Oil and water leave a floating skimmer's weir cup through this part, at up to 7.6 L/min and 60 °C. It also carries the cup and sets its height. Measure down from the cup's underside.

1. **Cup, on top:** stainless 304, floor 1.2 mm thick, with a 14.7 mm centre hole. It must sit square and be joined for good.
2. **Hub:** 16 mm thick with a 16.15 mm bore, in which the part slides. The cup's underside must be able to stand anywhere from 0 to 52 mm above the hub. An M5 screw at the hub's mid-height presses on the part from the side with 1500 N.
3. **Hose, at the bottom:** a half-inch hose on a barb with a 1/4 NPT male thread, put in with sealant and pushed on with 50 N.

The lower end may lie 100 mm down at most, because the tanks are shallow. Yearly need: 300.

The hub's bore calls for 16 mm outside, which is a stock size in 304 tube. The 2 mm wall takes the clamp screw's tip, and the 12 mm bore keeps the flow to 1.1 m/s. The tube is sawn and its ends are turned.

At the bottom a parallel 1/4-18 thread, 13.7 mm across and 14 mm deep, takes the barb with sealant. Its core is drilled 19 mm deep. Only 1.15 mm of wall remains round the thread, so the clamp must never bear there. That sets the length: 52 mm of height, 16 mm of hub and 19 mm of port make 87 mm, and the tube reaches 88.8 mm down.

At the top a spigot of 14.4 mm, 1.2 mm long, fills the cup's hole and ends flush with its floor for welding. The shoulder under it, 0.8 mm wide, squares the cup. The bore's top edge and the edges of the lower end are broken by 0.3 mm.

The part in OpenSCAD (millimetres):

```openscad
// Suction tube, upright, with its lower end at z = 0; the cup's underside is at SHOULDER_Z.

$fn = 96;

CUP_T = 1.2;
TUBE_D = 16;
TUBE_L = 90;
TUBE_WALL = 2;  // bears the clamp screw's tip
PORT_D = 13.7;
PORT_L = 14;
PORT_CORE_D = 12.2;
PORT_DRILL_L = 19;
SPIGOT_D = 14.4;
EDGE_BREAK = 0.3;
TUBE_BORE = TUBE_D - 2 * TUBE_WALL;
SHOULDER_Z = TUBE_L - CUP_T;

module tube() {
    rotate_extrude()
        polygon([
            // outside, upward
            [TUBE_D / 2 - EDGE_BREAK, 0],
            [TUBE_D / 2, EDGE_BREAK],
            [TUBE_D / 2, SHOULDER_Z],
            [SPIGOT_D / 2, SHOULDER_Z],  // the shoulder squares the cup
            [SPIGOT_D / 2, TUBE_L],
            // bore and port, downward
            [TUBE_BORE / 2 + EDGE_BREAK, TUBE_L],
            [TUBE_BORE / 2, TUBE_L - EDGE_BREAK],
            [TUBE_BORE / 2, PORT_DRILL_L],
            [PORT_CORE_D / 2, PORT_DRILL_L],
            [PORT_CORE_D / 2, PORT_L],
            [PORT_D / 2, PORT_L],
            [PORT_D / 2, EDGE_BREAK],
            [PORT_D / 2 + EDGE_BREAK, 0]
        ]);
}

tube();
```
